A robot's track unit is a long cylinder whose skin is made of separate curved lugs on chains. When the unit lies on its flank, the lugs' free tips would bend inwards. This part backs them. Four are needed a year, one for each flank of two units.

Distances are from the unit's long axis and from its middle.
- The lugs' steel strips have an inner radius of 47.3 mm and end 17 degrees above and below the flank's centreline.
- They run straight between two axles at ±127.5 mm, and fan round the axles at each end, at up to 0.34 m/s.
- Three hollow posts, bore 3.4 mm, end 36 mm out, at −82, 0 and 82 mm along.
- The axles' ends stand 35.7 mm out.
- Half the vehicle's weight, 42 N, may rest on one lug.
- Dry, with grit; no lubrication.

The lugs rub along this piece unlubricated, so it is a plastic that slides well: HDPE of ultra-high molecular weight (UHMWPE), milled from plate.

Its outer face follows the lugs at a radius of 47 mm, 0.3 mm inside the strips, so they touch it only under load. A straight bar would leave the fanned lugs at the ends without support. I therefore carry the face on round both axles as parts of a sphere, which makes the piece 293 mm long.

It is 40 mm high. The strips end 13.8 mm from the centreline, so the guide reaches about 6 mm under them. The flat back stands on the posts, which leaves 11 mm of thickness in the middle and 6.5 at the edges.

The ends lie far beyond the outer posts, but the axles' ends are only 0.3 mm behind the back and prop it when it gives. The three screw heads sit in 7.7 mm deep counterbores, well below the passing lugs.

The part in OpenSCAD (millimetres):

```openscad
// Lug guide. x runs along the unit from its middle, and z outward from the flat back, which lies 36 mm from the unit's long axis.

$fn = 180;
eps = 0.01;

SPROCKET_Y = 127.5;
CLEAR_3 = 3.4;
STRIP_R = 47.3;
// its ends are spheres centred 1 mm short of ±127.5, where the axle that tensions the chains stands while they are new; the driven axle stays at 127.5
BACKING_Y = SPROCKET_Y - 1;
BACKING_H = 40;
BACKING_X = 36;
BACKING_R = STRIP_R - 0.3;
BACKING_POST_YS = [-82, 0, 82];
BACKING_SEAT_X = 39.3;
COUNTERBORE_D = 6;

module slot(length, r) {
    hull()
        for (x = [-length / 2, length / 2])
            translate([x, 0])
                circle(r);
}

// A hole into the face at each place.
module hole(places, d, depth) {
    for (p = places)
        translate([p[0], p[1], p[2] - depth])
            cylinder(d = d, h = depth + eps);
}

module capsule() {
    rotate([0, 90, 0])
        rotate_extrude()
            intersection() {
                rotate(90)
                    slot(2 * BACKING_Y, BACKING_R);
                translate([0, -BACKING_Y - BACKING_R - 1])
                    square([BACKING_R + 1, 2 * (BACKING_Y + BACKING_R + 1)]);
            }
}

crown = [for (y = BACKING_POST_YS) [y, 0, BACKING_R - BACKING_X]];

difference() {
    intersection() {
        translate([0, 0, -BACKING_X])
            capsule();
        linear_extrude(BACKING_R)
            slot(2 * BACKING_Y, BACKING_H / 2);
    }
    hole(crown, COUNTERBORE_D, BACKING_R - BACKING_SEAT_X);
    hole(crown, CLEAR_3, BACKING_R - BACKING_X + eps);
}
```
